This is the fixed core of a drone's direct-drive rotor motor: it holds the bearings and the wound stator. Datum: centre of its underside, z up.

1. Two bearings, 12 × 28 × 8 mm, sit at z = 3.5 to 11.5 and 30 to 38. The shaft pulls the lower one upward with up to 294 N.
2. The stator has a 50 mm bore and is 28 mm long. It starts at z = 8.5, and its coils overhang by 2 mm from a radius of 30 mm outward. Peak torque is 14 N m.
3. A ring of 104 mm outside and 100 mm inside diameter turns round it, down to z = 8. Cooling air must enter below it.
4. M4 screws from below reach 5 mm in at (-30, ±27.5) and (26, ±27.5).
5. Three leads pass in a 12 mm seal at (33, 13).
6. Bearings must stay tight when the motor is 70 K above room temperature.
7. Yearly need: 600.

Everything here is round one axis, so I turn it from a 6061 blank: a 100 mm foot, 6 mm thick, with a hollow core rising to 38 mm.

Both bearing seats are bored to 27.963 mm, give or take 0.005 mm. Aluminium grows faster than the steel ring by about 11 millionths per kelvin, which takes away 0.022 mm of squeeze at 70 K. A bearing within the normal tolerance may measure only 27.991 mm. In the widest seat, 27.968 mm, it still has 0.023 mm of squeeze, which lasts until 74 K above room temperature; in a seat of 27.975 mm it would come loose at 52 K, 18 K short of the need. The squeeze is 0.042 mm at most and takes up about half as much of a bearing's play, so both bearings need the larger play C4. That is 0.018 mm at least, and the tightest pairing takes up 0.021 mm: such a bearing runs under a light preload until the motor is about 20 K above room temperature. A tight shaft would add to it, so the shaft should be no more than a push fit. A 24 mm bore between the seats leaves a shoulder against which the lower bearing pulls.

The stator is bonded on a 49.96 mm core above a shoulder at 8.5 mm. At 14 N m the bond carries 560 N on 4,400 mm², or 0.13 MPa.

The foot's rim is bevelled from 6 down to 3 mm over the last 5 mm, which opens the air gap under the turning ring from 2 to 5 mm at the edge. Four M4 threads run through the foot.

The part in CadQuery (millimetres):

```python
"""Motor base."""

import cadquery as cq

MOTOR_SCREWS = [(x, y) for x in (-30, 26) for y in (-27.5, 27.5)]
PHASE_AT = (33, 13)
PHASE_D = 12
BASE_D, BASE_T, CORE_D, BASE_H, SEAT_LIP, BASE_BEVEL = 100, 6, 50, 38, 24, (5, 3)  # the cooling air comes in over the bevel
BEARING = (12, 28, 8)
BEARINGS_Z = (3.5, 30)
SEAT_TIGHT = 0.037  # give or take 0.005; it holds the smallest sound bearing until 74 K above room temperature
STATOR_Z = 8.5

R_SEAT, LEAD = (BEARING[1] - SEAT_TIGHT) / 2, 0.5
BASE_OUTLINE = [
    (R_SEAT + LEAD, 0), (BASE_D / 2, 0), (BASE_D / 2, BASE_T - BASE_BEVEL[1]), (BASE_D / 2 - BASE_BEVEL[0], BASE_T), (CORE_D / 2 + 2, BASE_T), (CORE_D / 2 + 2, STATOR_Z), (CORE_D / 2 - 0.02, STATOR_Z),
    (CORE_D / 2 - 0.02, BASE_H - 1), (CORE_D / 2 - 1, BASE_H), (R_SEAT + LEAD, BASE_H), (R_SEAT, BASE_H - LEAD), (R_SEAT, BEARINGS_Z[1]), (SEAT_LIP / 2, BEARINGS_Z[1]),
    (SEAT_LIP / 2, BEARINGS_Z[0] + BEARING[2]), (R_SEAT, BEARINGS_Z[0] + BEARING[2]), (R_SEAT, LEAD)]

blank = cq.Workplane("XZ").polyline(BASE_OUTLINE).close().revolve(360, (0, 0), (0, 1))
base = (
    blank.copyWorkplane(cq.Workplane("XY"))
    .pushPoints(MOTOR_SCREWS).circle(4 / 2).cutBlind(BASE_T)
    .pushPoints([PHASE_AT]).circle(PHASE_D / 2).cutBlind(BASE_T)
)

result = base
```
